A small differential splits the drive between a buggy's two wheels. This is the gear on each output stem. Measure along the stem from the point where the gear axes cross.

- It meshes at right angles with two opposite planet gears: 8 straight teeth, module 1.25, 22.5° pressure angle.
- The planets need a 12:8 ratio and turn on a 2.5 mm pin through the datum.
- The stem ends in a hexagon 4.03 mm across flats, which reaches in to 4.7 mm. Its shoulder is at 7.55 mm.
- The case's thrust face is at 7.6 mm, and its chamber is 16 mm across.
- Each output carries up to 0.7 N·m. The gears are greased.
- The yearly need is 20.

Twelve teeth follow from the ratio. With 0.7 N·m shared by two planets, each mesh carries 705 / 6.65 / 2 = 53 N, about 52 MPa at this gear's roots. Free-cutting steel takes that without hardening, and the teeth can be milled while the blank is still on the bar.

The outside is 15.6 mm, 0.2 mm a side inside the chamber. The back lies at 7.55 mm, flush with the stem's shoulder, which leaves 0.05 mm of end float to the case.

An 11 mm recess, 5 mm deep from the datum, forms the inner ends of the teeth and lets the stem's tip stand 0.3 mm through. That leaves 2.55 mm of hexagon. The hole is broached to 4 mm, 0.03 mm under the stem, so the gear presses on and needs no screw or pin in the little room there is. A lead-in at the back starts the press straight.

The part in CadQuery (millimetres):

```python
"""Side gear. It is pressed on its output stem's hexagon, down to the shoulder."""

from math import acos, asin, atan2, cos, hypot, pi, radians, sin, tan
import cadquery as cq

LEAD = 0.3
BEVEL_MODULE = 1.25
SIDE_TEETH = 12
PLANET_TEETH = 8
BEVEL_PRESSURE, BEVEL_ADDENDUM, BEVEL_FOOT, ROOT_R = 22.5, 0.8, 0.85, 0.5  # heights in modules; the root fillet lies below the foot
END_FLOAT = 0.05
CASE_ROOM = 7.6
SIDE_GEAR = (SIDE_TEETH, PLANET_TEETH, 0.08, 5.5, 7.8, CASE_ROOM - END_FLOAT)
SIDE_FLOOR = 5
SIDE_HEX = 4


def cone_angle(gear, height=0):
    """Half the angle of a bevel gear's cone that lies so many modules above its pitch cone."""
    teeth, mate = gear[:2]
    return atan2(teeth, mate) + atan2(2 * height, hypot(teeth, mate))


def bevel_flank(gear, x):
    """Foot, start, pitch point and tip of the spherical involute beside the gap on x, as (y, z) in the plane at x."""
    teeth, thinning = gear[0], gear[2]
    foot, pitch, tip = (cone_angle(gear, height) for height in (-BEVEL_FOOT, 0, BEVEL_ADDENDUM + 0.1))
    base = asin(sin(pitch) * cos(radians(BEVEL_PRESSURE)))
    rolled = lambda cone: acos(cos(cone) / cos(base)) / sin(base) - acos(tan(base) / tan(cone)) if cone > base else 0
    points = []
    for cone in (foot, max(base, (3 * foot + pitch) / 4), pitch, tip):
        half = (pi / 2 + thinning / BEVEL_MODULE) / teeth + rolled(cone) - rolled(pitch)
        points.append((x * tan(half), x / (tan(cone) * cos(half))))
    return points


def bevel_gap(gear, x):
    """The section of that gap, with the fillets that the cutter leaves."""
    (foot_y, foot_z), *involute = bevel_flank(gear, x)
    rim = []
    for turn in (pi / 2, pi / 4, 0):
        scale = 1 + ROOT_R * sin(turn) / x
        rim.append((foot_y * scale + ROOT_R * (cos(turn) - 1), foot_z * scale))
    side = rim + involute
    other = [(-y, z) for y, z in side]
    above = 2 * side[-1][1] - side[-2][1]
    return (
        cq.Workplane("YZ", origin=(x, 0, 0))
        .moveTo(*side[0])
        .threePointArc(side[1], side[2])
        .lineTo(*side[3])
        .threePointArc(side[4], side[5])
        .lineTo(0, above)
        .lineTo(*other[5])
        .threePointArc(other[4], other[3])
        .lineTo(*other[2])
        .threePointArc(other[1], other[0])
        .close()
        .val()
    )


teeth, _, _, toe, outside, back = SIDE_GEAR
slope = tan(cone_angle(SIDE_GEAR, BEVEL_ADDENDUM))

# (radius, z) from the toe along the tip cone to the back; the apex is the origin
gear = (
    cq.Workplane("XZ")
    .polyline([
        (toe, toe / slope),
        (outside, outside / slope),
        (outside, back),
        (0, back),
        (0, SIDE_FLOOR),
        (toe, SIDE_FLOOR),
    ])
    .close()
    .revolve(360, (0, 0, 0), (0, 1, 0))
)

# The gaps run from just beyond the toe to just beyond the heel; a tooth lies on x
sections = [bevel_gap(SIDE_GEAR, x) for x in (toe * cos(pi / teeth), outside + 2 * ROOT_R)]
gap = cq.Workplane(obj=cq.Solid.makeLoft(sections, True))
for i in range(teeth):
    gear = gear.cut(gap.rotate((0, 0, 0), (0, 0, 1), 360 * (i + 0.5) / teeth))

# The hexagon, with a lead-in at the back
gear = gear.cut(cq.Workplane("XY").polygon(6, SIDE_HEX / cos(pi / 6)).extrude(CASE_ROOM))
lead_in = cq.Solid.makeCone(
    SIDE_HEX / 2 + LEAD, SIDE_HEX / 2 - LEAD, 2 * LEAD, cq.Vector(0, 0, back), cq.Vector(0, 0, -1)
)
gear = gear.cut(cq.Workplane(obj=lead_in))

result = gear
```
